This is the foot of a small handling robot. It joins the robot to a flat stand. Datum: swing axis, x forward, y sideways, in mm.

- Stand: M8 slot nuts at (-25, ±79.5) and (-150, ±79.5); 6 mm dowels at (-88, ±79.5).
- Cast base above: M6 threads at (41.7, ±41.7) and (-62, ±59); 6 mm dowels at (-10, ±59).
- M5 threads above: motor posts at (-154, ±38) and (-94, ±38); hood bar at (-201.5, ±15).
- Held from above by M4 screws: ejector (-179, 41), (-179, -13); terminals (-132, -31), (-107, -31); earths (-62, -28), (-112, 80), (-166, -43). By M5: cable clamp (-98, 22).
- Housings cover x -218 to 70, y ±70.
- Footprint at most 350 × 200.
- Swing torque 98 N m.
- Dry halls; 100 a year.

Everything here is a hole pattern on a flat plate, so I mill it from 6061-T6 and anodise it. The coat insulates, and a fault in the robot's 230 V wiring must find its way to earth through this plate. So the seats of the three earths and of the cable clamp, and the faces under the cast base, the motor posts and the hood bar, are masked and stay bare.

The plate is 314 × 180 × 10 mm. The M8 heads set the width: their 15 mm seats at y = 79.5 reach 87, and the edge is at 90. The front is a half circle and the rear corners have a 44 mm radius.

The underside must lie flat on the stand, so all screws from below are sunk. An M6 head sunk 6.5 mm leaves 3.5 mm under it. The small parts on top screw into threads through the full 10 mm.

The dowels take the swing torque: 98 N m / 0.159 m = 616 N each at the stand, and 98 / 0.118 = 830 N each at the base.

A pocket 100 mm across and 6 mm deep under the swing axis saves about 0.13 kg.

The part in FreeCAD (millimetres):

```python
"""Base plate."""

import math
import FreeCAD as App
import Part
from FreeCAD import Vector


def polar(radius, angle, start=(0, 0)):
    return (start[0] + radius * math.cos(math.radians(angle)), start[1] + radius * math.sin(math.radians(angle)))


def both(*points):
    return [(x, side * y) for x, y in points for side in (1, -1)]


CLEAR = {3: 3.4, 4: 4.5, 5: 5.5, 6: 6.6, 8: 9}
COUNTERBORE = {3: 6.2, 4: 7.5, 5: 9, 6: 11, 8: 15}
DOWEL = 6
PLATE_R, PLATE_REAR, PLATE_T = 90, -224, 10
REAR_R = 44
ANCHORS = both((-25, 79.5), (-150, 79.5))
ANCHOR_SINK = 2
STAND_DOWELS, PLATE_POCKET = both((-88, 79.5)), (100, 6)
BASE_SCREWS = both(polar(59, 45), (-62, 59))
BASE_DOWELS = both((-10, 59))
HOOD_SEAT = -207.5
HOOD_BAR = (12, 80, 16)
BAR_SCREWS = both((HOOD_SEAT + HOOD_BAR[0] / 2, 15))
EJECTOR_AT = (-179, 14)
EJECTOR_SCREWS = both((0, 27))
EARTH_STUDS = [(-62, -28, 0), (-112, 80, 0), (-166, -43, -90)]  # place and turn: for the power connector's earth, outside for a strap to the stand, and for the wire to the turret
TERMINAL_AT = (-124, -37)
TERMINAL_SCREWS = [(-8, 6), (17, 6)]
CLAMP_X, CLAMP = -98, (26, 2, 12, 22)  # the harness clamp: eye, band, width, and from eye to screw
WAIST_MOTOR = (-124, 0)
POSTS = both((-30, 38), (30, 38))


def outline():
    """The plate's closed outline: a round front and two rounded rear corners."""
    x, y = PLATE_REAR + REAR_R, PLATE_R - REAR_R
    d = REAR_R * math.sqrt(0.5)
    return Part.Wire([
        Part.Arc(Vector(0, -PLATE_R, 0), Vector(PLATE_R, 0, 0), Vector(0, PLATE_R, 0)).toShape(),
        Part.LineSegment(Vector(0, PLATE_R, 0), Vector(x, PLATE_R, 0)).toShape(),
        Part.Arc(Vector(x, PLATE_R, 0), Vector(x - d, y + d, 0), Vector(PLATE_REAR, y, 0)).toShape(),
        Part.LineSegment(Vector(PLATE_REAR, y, 0), Vector(PLATE_REAR, -y, 0)).toShape(),
        Part.Arc(Vector(PLATE_REAR, -y, 0), Vector(x - d, -y - d, 0), Vector(x, -PLATE_R, 0)).toShape(),
        Part.LineSegment(Vector(x, -PLATE_R, 0), Vector(0, -PLATE_R, 0)).toShape(),
    ])


def top(z, points):
    """Places on a face that looks up."""
    return [(Vector(x, y, z), Vector(0, 0, -1)) for x, y in points]


def under(z, points):
    """Places on a face that looks down."""
    return [(Vector(x, y, z), Vector(0, 0, 1)) for x, y in points]


def bores(d, depth, places):
    """Holes into the work face, each starting 1 mm clear of it."""
    return [Part.makeCylinder(d / 2, depth + 1, point - into, into) for point, into in places]


def holes(d, points):
    """Holes through the plate."""
    return bores(d, PLATE_T + 1, under(0, points))


def sunk(d, seat, places):
    """Clearance and counterbore for a cap screw."""
    return bores(COUNTERBORE[d], seat, places) + bores(CLEAR[d], PLATE_T + 1, places)


plate = Part.Face(outline()).extrude(Vector(0, 0, PLATE_T))
plate = plate.makeChamfer(2, [e for e in plate.Edges if abs(e.CenterOfMass.z - PLATE_T) < 0.001])

cuts = sunk(8, ANCHOR_SINK, top(PLATE_T, ANCHORS))
cuts += sunk(6, 6.5, under(0, BASE_SCREWS))
cuts += sunk(5, 5.5, under(0, BAR_SCREWS + [(WAIST_MOTOR[0] + x, y) for x, y in POSTS]))
cuts += holes(DOWEL, STAND_DOWELS + BASE_DOWELS)
cuts += holes(4, [(at[0] + x, at[1] + y) for at, screws in ((EJECTOR_AT, EJECTOR_SCREWS), (TERMINAL_AT, TERMINAL_SCREWS)) for x, y in screws] + [p[:2] for p in EARTH_STUDS])
cuts += holes(5, [(CLAMP_X, CLAMP[3])])
cuts += bores(*PLATE_POCKET, under(0, [(0, 0)]))

for tool in cuts:
    plate = plate.cut(tool)

result = plate.removeSplitter()
Part.show(result)
```
